We need the block that holds a robot's drive wheel and slides up and down with it, 6,000 a year, indoors. Take the axle's centre as datum.

- Two upright 12 mm rods stand 62 mm ahead of it and behind it, in a plane 44 mm inboard of the wheel's middle. Two bought ball bushes, 21 x 30 mm and rated at 410 N, run on each.
- The axle is 16 mm thick with level flats 14 mm apart. Its shoulder lies 15 mm outboard of the rods' plane. The wheel must come out downward.
- Rubber buffers round the rods, 21.5 mm below and 93.5 mm above datum, must stop the block after 15 mm each way.
- A 32 mm spring seat (M4) stands 19.5 mm above the axle. A damper (M5) stands at that height, 32 mm behind.

The floor, 82.5 mm below, pushes up with 260 N and forward with 120 N. The motor twists the axle with 10 N m.

The wheel's 260 N acts 44 mm outside the rods, so the block must resist 11.4 N m of tilt. I set the two bushes on each rod as far apart as the buffers allow, with centres 52 mm apart. That puts 110 N on each; with full drive at right angles it is about 210 N, of 410 N.

This gives a low beam over the axle with a 30 mm square tower on each rod. The towers leave 4.5 mm round the 21.02 mm bores, in which the bushes are bonded, and a 3 mm shoulder at the foot locates the lower one. Spring and damper stand between the towers.

The axle enters from below into a slot 16.2 mm wide. The slot is 13.5 mm deep for 14 mm flats, so a cap on two M6 screws grips the flats and they carry the torque.

I mill it from 6061-T6. The outline is the same through all 30 mm, so one side cut makes it, and 8 mm radii at the towers' roots admit a stout cutter.

The model, in CadQuery:

```python
"""Wheel carrier. The origin lies on the floor in the rods' plane, AXLE_Z below the axle's centre; +y is ahead."""

import cadquery as cq

WHEEL_D = 165
AXLE_Z = WHEEL_D / 2
AXLE_D = 16
AXLE_FLATS = 14
ROD_Y = 62
BUSH_SEAT, BUSH_SHOULDER = 21.02, (16, 3)  # LM12UU, bonded in an H7 bore
CARRIER_W = 30
CARRIER_Z = (76, 102, 161)
CAP_PITCH = 36
CAP_THREAD = 15
DAMPER_Y = -32
SIDES = (1, -1)


def level(z):
    return cq.Workplane("XY", origin=(0, 0, z))


def symmetric(points):
    return [*points, *[(-u, v) for u, v in reversed(points)]]


BUSH_Z = CARRIER_Z[0] + BUSH_SHOULDER[1]
AXLE_SLOT = (AXLE_D + 0.2, AXLE_Z + AXLE_FLATS / 2 - CARRIER_Z[0])  # shallower than the axle, so that the cap squeezes its flats


def carrier_body():
    """A beam over the axle, with a square tower on each guide rod."""
    (under, seat, top), inner, outer = CARRIER_Z, ROD_Y - CARRIER_W / 2, ROD_Y + CARRIER_W / 2
    return (
        cq.Workplane("YZ")
        .polyline(symmetric([(outer, under), (outer, top), (inner, top), (inner, seat)]))
        .close()
        .extrude(CARRIER_W / 2, both=True)
        .edges("|X").edges(">>Z[1]").fillet(8)
        .edges("|X").edges("<Z or >Z").fillet(1)
    )


(under, seat, top), rods = CARRIER_Z, [(0, way * ROD_Y) for way in SIDES]
carrier = (
    carrier_body()
    .copyWorkplane(level(top))
    .pushPoints(rods)
    .cboreHole(BUSH_SHOULDER[0], BUSH_SEAT, top - BUSH_Z)
    .faces(">Z").edges("%CIRCLE").chamfer(0.5)
    # the threads are for spring seat and damper
    .copyWorkplane(level(seat))
    .pushPoints([(0, 0)])
    .hole(4)
    .copyWorkplane(level(seat))
    .pushPoints([(0, DAMPER_Y)])
    .hole(5)
    .copyWorkplane(level(under))
    .rect(CARRIER_W, AXLE_SLOT[0])
    .cutBlind(AXLE_SLOT[1])
    .copyWorkplane(level(under))
    .pushPoints([(0, way * CAP_PITCH / 2) for way in SIDES])
    .circle(3)
    .cutBlind(CAP_THREAD)
)

result = carrier
```
